This is the right flank of an elephant-shaped walking robot. It hides the crank and drive bars from view and fingers, and gives the animal its side. 3,000 a year, indoor use, handled by children.

Datum: centre of the chassis top, x forward, heights from that surface.

- It is held by two M4 screws at x = -16 and 0, 8 below the datum, on a bracket face 71.5 mm from the robot's centre plane.
- Moving screw ends behind it reach 68.65 mm from the centre plane, and 70.65 with side play.
- The ends of the drive bars reach x = -85 and 93, between 12 and 38 below the datum.
- Sensor plugs enter the controller above it, 30 to 36 above the datum, and must stay reachable.
- An ear hangs at its front. It crosses the panel's plane at about x = 50, from 8 above the datum upward; ahead of that it lies nearer the centre plane and hangs to 8 below the datum.
- The floor is 87 below the datum. The feet should show.
- Overall half width of the robot: 90 mm at most.
- M4 holes on an 8 mm pitch are wanted for add-ons.
- It carries no drive load, but hands will grip it.

A cover with no drive load can be thin sheet. I use 1.5 mm 5052-H32, laser-cut, folded once, tumbled and anodised. Sitting on the bracket face, its inner side is at 71.5 mm, which leaves 2.85 mm to the moving screws and 0.85 mm when they have all their side play. A firm squeeze could close that, so it needs a handling test.

The flat side runs from x = -88 to 99 and ends about 61 below the datum, 26 above the floor, so the feet stay in view. Its lower and front corners have radii of 9 to 16 mm because children hold it there.

The drive bars set that length. A side from x = -64 to 67.5 would leave up to 21 mm of them in view at the rear and 25.5 mm at the front. This one covers x = -88 to 96 at all heights from 10 to 40 below the datum, 3 mm more than the bars reach at each end, and its rounded corners lie outside that area. Ahead of x = 30.5 its top edge is 5.5 below the datum, which leaves 13.5 mm under the ear where that crosses the panel's plane. So long a panel bends more easily than a short one, most of all at the front, where it has no fold, so the handling test must squeeze both ends.

Even so it does not keep fingers out: they can still reach in from below, where the legs need the opening, from above, between the chassis and the panel, and at both ends, so the instructions must warn of it. The opening below can't be closed within the brief, so that need is not met. The lead engineer must choose whether a warning is enough for children, or the drive must also be made too weak to hurt a finger.

Above the screws the sheet leans inward by 35°. This fold stiffens the long upper edge and rounds the back, and it ends about 21 above the datum, below the plugs. A row of eleven 4.2 mm holes at 8 mm pitch takes the two screws and leaves nine for add-ons.

The part in CadQuery (millimetres):

```python
"""Right panel.

The origin lies on its outer side, 73 to the right of the robot's centre plane and 0.5 below the brief's datum.
x runs forward, y inward and z up.
"""

from math import cos, radians, sin, tan
import cadquery as cq

GRID = 8
HOLE = 4.2  # clearance for M4 screws
SHEET = 1.5
PANEL_HOLES = 11
PANEL_HOLE_X = -56
PANEL_REAR, PANEL_SHOULDER, PANEL_FRONT = -88, 30.5, 99  # the drive bars reach -85 and 93
PANEL_DEEP, PANEL_CLIP_X, PANEL_CLIP_DEEP, PANEL_NOSE_DEEP = 60.5, -72, 48, 5  # the round corners leave the bars covered
PANEL_TOP, PANEL_BEND, PANEL_BEND_R, PANEL_ROW_DEEP = 26.5, 35, 3, 7.5


def row(count, first, pitch=GRID):
    return [first + k * pitch for k in range(count)]


def setback(angle=90, thick=SHEET, radius=SHEET):
    """From the sharp outer corner of a bend to where the sheet is flat again."""
    return (radius + thick) * tan(radians(angle / 2))


def make_right_panel():
    start = setback(PANEL_BEND, radius=PANEL_BEND_R)
    length = PANEL_SHOULDER - PANEL_REAR
    corners = [(PANEL_REAR, start), (PANEL_REAR, PANEL_CLIP_DEEP, 16), (PANEL_CLIP_X, PANEL_DEEP, 16), (PANEL_FRONT, PANEL_DEEP, 9),
               (PANEL_FRONT, PANEL_NOSE_DEEP, 12), (PANEL_SHOULDER, PANEL_NOSE_DEEP, 3), (PANEL_SHOULDER, start)]

    panel = cq.Workplane("XZ").polyline([(c[0], -c[1]) for c in corners]).close().extrude(-SHEET)
    for x, deep, radius in (c for c in corners if len(c) == 3):
        panel = panel.edges(cq.selectors.NearestToPointSelector((x, SHEET / 2, -deep))).fillet(radius)
    holes = (
        cq.Workplane("XZ")
        .pushPoints([(x, -PANEL_ROW_DEEP) for x in row(PANEL_HOLES, PANEL_HOLE_X)])
        .circle(HOLE / 2)
        .extrude(-SHEET)
    )
    panel = panel.cut(holes)

    bend = (
        cq.Workplane("XY", origin=(0, 0, -start))
        .moveTo(PANEL_REAR, 0)
        .rect(length, SHEET, centered=False)
        .revolve(PANEL_BEND, (0, PANEL_BEND_R + SHEET), (-1, PANEL_BEND_R + SHEET))
    )

    # On the flange, x runs along the edge and y away from it.
    angle = radians(PANEL_BEND)
    top = (
        cq.Workplane(cq.Plane(origin=(0, 0, 0), xDir=(-1, 0, 0), normal=(0, cos(angle), -sin(angle))))
        .moveTo(-PANEL_SHOULDER, start)
        .rect(length, PANEL_TOP - start, centered=False)
        .extrude(SHEET)
        .faces(">Z")
        .edges("not |X")
        .fillet(8)
    )
    return panel.union(bend).union(top)


result = make_right_panel()
```
